Dropped in from above by hand, this part makes a bending die turn with the head that carries it. Depths are from the head's top face. It passes a 22 mm hole in a plate from 0 to 20 mm, an 18 mm hole in the die from 57 to 97 mm, and an 18 mm hole in a wheel from 152 to 164 mm, all in line. A swinging arm passes 169 mm down. As a bend begins, a fixed bar stands close beside the part and reaches 34.6 mm above the top face, yet the hand must still be able to grasp it. Friction on the tube loads it sideways at the die with about 1.5 kN. The shop makes 500 a year.

The three holes set a stepped pin: 21.8 mm across in the top plate and 17.8 mm below, which leaves 0.2 mm of play for dropping in by hand. The step is a short cone from 27 to 30 mm down, between plate and die.

The pin ends at 167 mm, 2 mm above the swinging arm. Its point is only 3 mm long, so the full diameter bears through the whole wheel. Supported in plate and wheel, it sees about 100 N/mm² from 1.5 kN at the die.

Above the plate the full diameter continues for 42 mm. That lifts the knob clear of the fixed bar, and a narrow neck under the knob gives the fingers a hold. A groove at the top face takes a snap ring, on which the pin hangs.

It is turned from 42CrMo4, hardened and ground, because it is pushed in and out at every tool change.

The part in OpenSCAD (millimetres):

```openscad
// Die pin.

$fn = 96;

DROP_FIT = 0.2;
RUN_FIT = 0.1;
EDGE = 0.5;
DIE_PIN_D = 22;
PIN_D = 18;
PIN_L = 167;  // it bears on the whole thickness of the wheel
DIE_PIN_STEP = 27;  // it steps down to 18 under the top plate, so that the die keeps a wall between the pin's hole and the tube's groove
SHOULDER = 42;
KNOB = 23;
NECK = 10;
POINT = 3;
POINT_SLOPE = 0.7;
NECK_FILLET = 4;
ARC_STEPS = 24;

function unit(v) = v / norm(v);

// The points of a corner p between a and b, rounded to radius r.
function arc(a, p, b, r) =
    let (
        u = unit(a - p),
        v = unit(b - p),
        half = acos(u * v) / 2,
        centre = p + unit(u + v) * r / sin(half),
        start = p + u * r / tan(half) - centre,
        from = atan2(start.y, start.x),
        turn = sign(u.y * v.x - u.x * v.y) * (180 - 2 * half)
    )
    [for (i = [0 : ARC_STEPS])
        centre + r * [cos(from + turn * i / ARC_STEPS), sin(from + turn * i / ARC_STEPS)]];

// An outline through corners [x, y, radius].
module rounded(corners) {
    n = len(corners);
    xy = [for (c = corners) [c.x, c.y]];
    polygon([
        for (i = [0 : n - 1])
            each corners[i].z > 0
                ? arc(xy[(i + n - 1) % n], xy[i], xy[(i + 1) % n], corners[i].z)
                : [xy[i]]
    ]);
}

// The wire of a DIN 7993 A snap ring.
function ring_wire(d) = d < 20 ? 1.6 : d <= 30 ? 2 : 2.5;

// The section of the snap ring's groove.
module ring_groove(d, z) {
    translate([round(d) / 2 + RUN_FIT, z])
        circle(r = ring_wire(d) / 2 + RUN_FIT);
}

// Half section of the pin: radius, z, fillet.
function pin_profile(d, length, shoulder, knob, neck, point, step) =
    let (
        r = (d - DROP_FIT) / 2,
        top = shoulder + knob,
        foot = (PIN_D - DROP_FIT) / 2
    )
    [
        [0, -length, 0],
        [foot - POINT_SLOPE * point, -length, 0],
        [foot, point - length, 0],
        [foot, -step - point, 0],
        [r, -step, 0],
        [r, shoulder, 0],
        [neck / 2, shoulder + 2, NECK_FILLET],
        [r - EDGE, top - knob / 3, knob / 4],
        [r - EDGE, top, knob / 4],
        [0, top, 0]
    ];

// A pointed pin with a pear knob; it hangs by a snap ring on z = 0.
module knob_pin(d, length, shoulder, knob, neck, point, step) {
    rotate_extrude()
        difference() {
            rounded(pin_profile(d, length, shoulder, knob, neck, point, step));
            ring_groove(d, ring_wire(d) / 2);
        }
}

knob_pin(DIE_PIN_D, PIN_L, SHOULDER, KNOB, NECK, POINT, DIE_PIN_STEP);
```
